The pellet hopper of a robot-carried extruder has three pieces: a funnel below, a lid on top, and this body between them.

- Funnel and lid each have a spigot of Ø153.5, 22 long, that enters the body up to a shoulder.
- Each spigot has three M5 threads, 11 from its shoulder, at 30°, 150° and 270°.
- It must hold at least 7 litres of pellets between the shoulders.
- Height: 500 at most. Outside diameter: 180 at most.
- The lid carries a vent filter and the end of the pellet hose, which tugs as the robot moves.
- Its mass counts against the robot's payload.
- It must come apart for cleaning.
- One a machine, 300 machines a year.

Stock aluminium tube, 160 × 3, has the right nominal bore: 154 over spigots of 153.5. So the body is a sawn length with six holes, and has no seam for pellets to catch on. But the tolerances of extruded tube on diameter and wall can take more than that gap of 0.5. Where a tube comes smaller, both its ends are bored to 154, 23 deep, before it is painted.

Seven litres in a Ø154 bore need 376 mm. The tube is 442 long, which gives about 8 litres and stays under the 500 limit.

In 6061 it weighs 1.8 kg; the same tube in steel would weigh about 5. The 3 mm wall is stiff enough to take the hose's tugs from the lid down to the funnel.

Three Ø5.5 holes lie 11 from each end, over the spigots' threads. With those M5 screws out, lid and body lift off for cleaning. It is painted white.

CAD program (CadQuery, mm):

```python
"""Hopper shell. z counts from the funnel's underside; the body's ends, which meet the shoulders, lie at 128 and 570."""

import cadquery as cq

CLEAR = {5: 5.5}

HOPPER_D = 160
HOPPER_WALL = 3
SHELL_FROM = 128
SHELL_TO = 570
HOPPER_LAP = 22

SHELL_SCREWS_Z = (SHELL_FROM + HOPPER_LAP / 2, SHELL_TO - HOPPER_LAP / 2)


def make_hopper_shell():
    shell = (
        cq.Workplane("XY", origin=(0, 0, SHELL_FROM))
        .circle(HOPPER_D / 2)
        .circle(HOPPER_D / 2 - HOPPER_WALL)
        .extrude(SHELL_TO - SHELL_FROM)
    )
    drills = (
        cq.Workplane("YZ")
        .pushPoints([(0, z) for z in SHELL_SCREWS_Z])
        .circle(CLEAR[5] / 2)
        .extrude(HOPPER_D / 2 + 1)
    )
    for angle in (30, 150, 270):
        shell = shell.cut(drills.rotate((0, 0, 0), (0, 0, 1), angle))
    return shell


result = make_hopper_shell()
```
